Owners of a robot vacuum open this cover to empty the dust chamber and change its filter, once the container is out of the robot. x across, y rearward, z up from the floor, mm.

- Opening in the container's lid: x ±42.7, back edge y 145.7; lid top z 72.4, underside z 70.
- Chamber inside: x ±42, y 73 to 145. Front wall: y 71 to 73.
- The filter's top is at z 61.5 and must be held down.
- Clean air leaves through a gap in the front wall, x 5 to 40, above z 62. Keep that way clear.
- The front wall's outer face has a notch 13 wide at x -22, its upper edge at z 62.1, 0.8 deep.
- In the robot, a blower hood stands ahead of y 68 from x 0 to 49. A foam ring on the container's front seals against it; the ring's top bar lies loose against the cover's front edge, y 71, and seals that too.
- Suction below the cover reaches 14 kPa. It must seal.
- One finger opens it; no tools. 30,000 a year.

Suction pulls the cover shut, so the catch only has to hold it in the hand. The plate is 2.4 mm thick, flush with the lid. The gap in the front wall leaves its front edge unsupported there, so count only on the side walls, 84 mm apart. Even as a simple strip between them, 14 kPa bends it to 0.75 × 0.014 × 84² / 2.4² = 13 MPa, so ABS will do.

A skirt 1.6 mm thick runs down to z 61.5. It presses on the filter's edge and stands 1.5 mm inside the chamber wall, which leaves a gap for a foam seal. At the front it is left out from x 4 to the corner, where the air leaves.

The catch is a springy tongue, 1.3 mm thick and 12 mm wide, in front of the wall at x -22, clear of the hood. Its nose engages 0.6 mm in the notch. A lip below takes a fingertip, which frees the catch and lifts the cover in one pull. A short rib behind the front wall keeps the cover from sliding forward and letting go.

A window in the plate above the nose lets the mould form it without a slide.

CAD program (build123d, mm):

```python
"""Filter cover."""

from build123d import *

DRAFT = 0.6
BIN_FRONT = 71
TUB_TOP = 70
BIN_TOP = 72.4
DUST_HALF, DUST_BACK, FILTER_Z = 42, 145, 53.5
FILTER_INSET = 1.5
SEAL_END = 3
COVER_CATCH_X = -22
COVER_CATCH_Z = 62
COVER_ARM_Y = BIN_FRONT - 0.7


def rect(u0, u1, v0, v1, r=0):
    with BuildSketch() as outline:
        with Locations(((u0 + u1) / 2, (v0 + v1) / 2)):
            if r:
                RectangleRounded(abs(u1 - u0), abs(v1 - v0), r)
            else:
                Rectangle(abs(u1 - u0), abs(v1 - v0))
    return outline.sketch


def poly(*corners):
    """A polygon; a third number rounds that corner."""
    points = [c[:2] for c in corners]
    if sum(a[0] * b[1] - a[1] * b[0] for a, b in zip(points, points[1:] + points[:1])) < 0:
        points.reverse()
    with BuildSketch() as outline:
        Polygon(*points, align=None)
        for u, v, r in (c for c in corners if len(c) > 2):
            fillet(outline.vertices().sort_by_distance((u, v, 0))[0], r)
    return outline.sketch


def drafted(sketches, start, end, draft=DRAFT, along="Z"):
    """Extrusions from start to end that narrow by the draft angle."""
    plane, way = {"Z": (Plane.XY, 1), "X": (Plane.YZ, 1), "Y": (Plane.XZ, -1)}[along]
    run, solids = plane.z_dir * (end - start) * way, []
    for sketch in sketches if isinstance(sketches, list) else [sketches]:
        for face in sketch.faces():
            foot = plane.offset(start * way)
            solid = Solid.extrude(face.moved(foot.location), run)
            if draft:
                sides = [f for f in solid.faces() if abs(f.normal_at().dot(plane.z_dir)) < 0.5]
                solid = solid.draft(sides, Plane(foot.origin, z_dir=run), draft)
            solids.append(solid)
    return solids


def pad(sketches, start, end, draft=DRAFT, along="Z"):
    add(drafted(sketches, start, end, draft, along))


def pocket(sketches, start, end, draft=DRAFT, along="Z"):
    add(drafted(sketches, start, end, draft, along), mode=Mode.SUBTRACT)


def common(solids, clips):
    """What the solids have in common with the clips."""
    return [s for solid in solids for clip in clips if (shared := solid & clip) for s in shared.solids()]


def dust_outline(inset=0):
    return rect(-DUST_HALF + inset, DUST_HALF - inset, BIN_FRONT + 2 + inset, DUST_BACK - inset, max(2 - inset, 1))


def cover_window():
    return rect(COVER_CATCH_X - 6.4, COVER_CATCH_X + 6.4, COVER_ARM_Y, BIN_FRONT + 1)


x, z, arm = COVER_CATCH_X, COVER_CATCH_Z, COVER_ARM_Y
with BuildPart() as cover:
    pad(rect(-DUST_HALF - 0.5, DUST_HALF + 0.5, BIN_FRONT, DUST_BACK + 0.5) + rect(x - 11, x + 11, arm - 1.3, BIN_FRONT + 1), TUB_TOP, BIN_TOP, 0)
    skirt = dust_outline(FILTER_INSET) - dust_outline(FILTER_INSET + 1.6)
    pad(skirt - rect(SEAL_END + 1, DUST_HALF - FILTER_INSET - 1.6, 60, 80), TUB_TOP, FILTER_Z + 8)  # carries the seal and holds the filter down
    pad(rect(SEAL_END, SEAL_END + 1.8, BIN_FRONT + 2.1, BIN_FRONT + 5.1), TUB_TOP, FILTER_Z + 8)  # bears behind the front wall and keeps the catch in its notch
    # a catch 0.6 deep under a window; a finger under its lip frees it and lifts the cover
    hook = poly((arm - 1.3, TUB_TOP), (arm, TUB_TOP), (arm + 0.1, z), (BIN_FRONT + 0.7, z), (BIN_FRONT + 0.7, z - 0.5), (arm - 0.8, z - 5), (arm - 3.8, z - 5), (arm - 3.8, z - 3.6), (arm - 1.45, z - 3.4))
    add(common(drafted(hook, x - 12, x + 12, 0, "X"), drafted(rect(x - 6.1, x + 6.1, 60, 80), TUB_TOP, z - 6)))
    pocket(cover_window(), BIN_TOP, TUB_TOP, 0)

result = cover.part
```
